Closes the gauge port of a hydraulic valve, and comes out whenever a fitter connects a gauge.
- Port: M18 x 1.5 to ISO 6149-1. From the port's face: 15° O-ring seat, 19.8 mm at the mouth and 2.4 mm deep; full thread to 14.5 mm; floor at 20.5 mm.
- Oil must reach the port's floor freely, so the plug should end short of it.
- Pressure up to 345 bar, mineral oil, -20 to 70 °C.
- Tightened to 70 Nm with an ordinary spanner, many times over its life.
- Wanted: 2,000 a year.

Frequent removal calls for an outside hexagon that a common spanner fits. I take 24 mm hexagon bar, which covers the 19.8 mm seat mouth by 2.1 mm a side, so the head bears on flat metal outside the O-ring. The head is 11.5 mm high.

At 345 bar the oil pushes on the seat's mouth with 308 mm² x 34.5 MPa = 10.6 kN. The weakest section is the 15.7 mm neck, 194 mm², which sees 55 MPa from that. Tightening to 70 Nm gives roughly 70 / (0.2 x 0.018) = 19 kN, or 100 MPa. Free-cutting steel carries both.

The neck is 2.8 mm long and holds the O-ring in the tapered seat. The threaded end is 12 mm long with a chamfered start, 8.5 mm short of the port's floor. The plug is turned from both ends and blackened.

The model, in CadQuery:

```python
"""End plug."""

from math import cos, radians, tan
import cadquery as cq

NECK_L = 2.8
NECK_UNDER = 2.3
GAUGE_THREAD = 18
END_AF = 24
END_HEX = 11.5
END_L = 12


def crown(af, z):
    """The 30 degree chamfer of a hexagon whose free end is at z."""
    return [((af - 1) / 2, z), (0.6 * af, z + (0.2 * af + 1) / 2 * tan(radians(30)))]


def hexagon(af, start, end):
    """Hexagon bar, crowned at its start."""
    envelope = (
        cq.Workplane("XZ")
        .polyline([(0, start), *crown(af, start), (0.6 * af, end), (0, end)])
        .close()
        .revolve(360, (0, 0), (0, 1))
    )
    return (
        cq.Workplane("XY", origin=(0, 0, start))
        .polygon(6, af / cos(radians(30)))
        .extrude(end - start)
        .intersect(envelope)
    )


neck = cq.Workplane("XY").circle((GAUGE_THREAD - NECK_UNDER) / 2).extrude(NECK_L)

thread = (
    cq.Workplane("XY", origin=(0, 0, NECK_L))
    .circle(GAUGE_THREAD / 2)
    .extrude(END_L - NECK_L)
    .faces(">Z")
    .edges()
    .chamfer(1)
)

result = hexagon(END_AF, -END_HEX, 0).union(neck).union(thread)
```
